A fork is needed to join a hydraulic cylinder's rod to the shearing slide that it swings. Datum: the pin's axis; heights run along the rod.
- Slide: 66 mm thick, rounded above the pin to a height of 73 mm. It turns about 9 degrees in the fork. At the end of the stroke its edge rises to 85 mm, 65 mm to one side of the axis.
- Pin: 80 mm, passing through slide and fork. It turns in a bush in the slide.
- Rod: 100 mm thick, its shoulder 125 mm above the axis and 96 mm across. Below that is an M64 x 3 stud, 32 mm long. It must not unscrew in service.
- Force: 545 kN push in the cut; up to 356 kN pull if the slide jams on its return.
- Room: the frame's edge comes within 106 mm of the pin's axis.
- 300 a year. Dedicated tooling may cost 5,000 euros at most.

At 300 a year a sand-cast steel fork makes sense. A pattern with cores suits the tooling limit, and the slot and the 80 mm eyes needn't be cut from solid. Faces and fork are then milled, both eyes bored in line and the thread cut on the lathe.

The fork is 70 mm wide, 2 mm clear of the slide on each side. Its root lies 92 mm above the pin, with R10.5 corners to spread the stress. That is 19 mm over the slide's rounded top, and still 7 mm over its edge at the end of the stroke. There the slide's own corners pass the R10.5 corners with a little over 1 mm. The rod's stud ends 1 mm short of the slot.

Two 30 mm cheeks carry the pin at 545,000 / (2 x 30 x 80) = 114 N/mm². Round the eye they are 130 mm across. A full return pull gives 356,000 / (2 x 30 x 50) = 119 N/mm² beside the hole.

In the cut the rod's shoulder presses on the fork's top face, so the thread carries only the pull. An M8 screw from the side locks it.

The weakest place is the bridge over the slot. It is 33 mm thick, and the thread leaves 66 mm of its width. Taken as a plain beam, with half the push 24 mm inside the middle of each cheek, it bends at up to 545,000 / 2 x 24 / (66 x 33² / 6) = 546 N/mm². Common cast steel yields at about 300 N/mm² and won't do: the fork is cast in 42CrMo4, quenched and tempered to a yield point of at least 700 N/mm², 1.28 times that stress. The heat treatment comes before machining, so that the eyes and the thread stay true.

CAD program (build123d, mm):

```python
"""Rod clevis."""

from build123d import *

REAR = (0, 1, 0)
RIGHT = (1, 0, 0)
UP = (0, 0, 1)
CUT = Mode.SUBTRACT
GAP_Y = 35
SHEAR_PIN_D = 80
CLEVIS_H = 125
CLEVIS_FORK = 92
CLEVIS_GAP = 2 * GAP_Y
CLEVIS_Y = GAP_Y + 30
CLEVIS_THREAD = 64
CLEVIS_R = 65
CLEVIS_ROOT = 10.5
LOCK_SCREW = 8
CLEVIS_LOCK_Z = 106


def facing(at, z, x=None):
    """A place whose z axis points along z."""
    return Location(Plane(origin=at, z_dir=z, x_dir=x))


def oblong(u0, u1, v0, v1, radius=0):
    return [(u0, v0, radius), (u1, v0, radius), (u1, v1, radius), (u0, v1, radius)]


def outline(plane, corners):
    """A sketch from corners (u, v) or (u, v, radius)."""
    with BuildSketch(plane) as sketch:
        with BuildLine():
            Polyline(*[c[:2] for c in corners], close=True)
        make_face()
        for u, v, *radius in corners:
            if radius and radius[0]:
                fillet(sketch.vertices().sort_by_distance((u, v, 0))[0], radius[0])
    return sketch.sketch


def along_x(corners, x0, x1, mode=Mode.ADD):
    """Extrudes an outline in y and z."""
    extrude(outline(Plane.YZ.offset(x0), corners), x1 - x0, dir=RIGHT, mode=mode)


def block(x0, x1, y0, y1, z0, z1, mode=Mode.ADD):
    with Locations(((x0 + x1) / 2, (y0 + y1) / 2, (z0 + z1) / 2)):
        Box(abs(x1 - x0), abs(y1 - y0), abs(z1 - z0), mode=mode)


def boss(points, along, diameter, length, mode=Mode.ADD):
    with Locations(*[facing(p, along) for p in points]):
        Cylinder(diameter / 2, length, align=(Align.CENTER, Align.CENTER, Align.MIN), mode=mode)


def drill(points, along, diameter, depth):
    boss(points, along, diameter, depth, CUT)


def disc(diameter, z0, z1, mode=Mode.ADD):
    boss([(0, 0, z0)], UP, diameter, z1 - z0, mode)


FORK_OUTLINE = oblong(-CLEVIS_GAP / 2, CLEVIS_GAP / 2, -CLEVIS_R - 25, CLEVIS_FORK, CLEVIS_ROOT)

# Cast in 42CrMo4, quenched and tempered to a yield point of at least 700 N/mm2 before machining
with BuildPart() as clevis:
    boss([(0, -CLEVIS_Y, 0)], REAR, 2 * CLEVIS_R, 2 * CLEVIS_Y)
    block(-CLEVIS_R, CLEVIS_R, -CLEVIS_Y, CLEVIS_Y, 0, CLEVIS_H)
    along_x(FORK_OUTLINE, -CLEVIS_R, CLEVIS_R, CUT)
    drill([(0, -CLEVIS_Y, 0)], REAR, SHEAR_PIN_D, 2 * CLEVIS_Y)
    disc(CLEVIS_THREAD, CLEVIS_FORK - 12, CLEVIS_H, CUT)
    drill([(0, 0, CLEVIS_LOCK_Z)], RIGHT, LOCK_SCREW, CLEVIS_R)

result = clevis.part
```
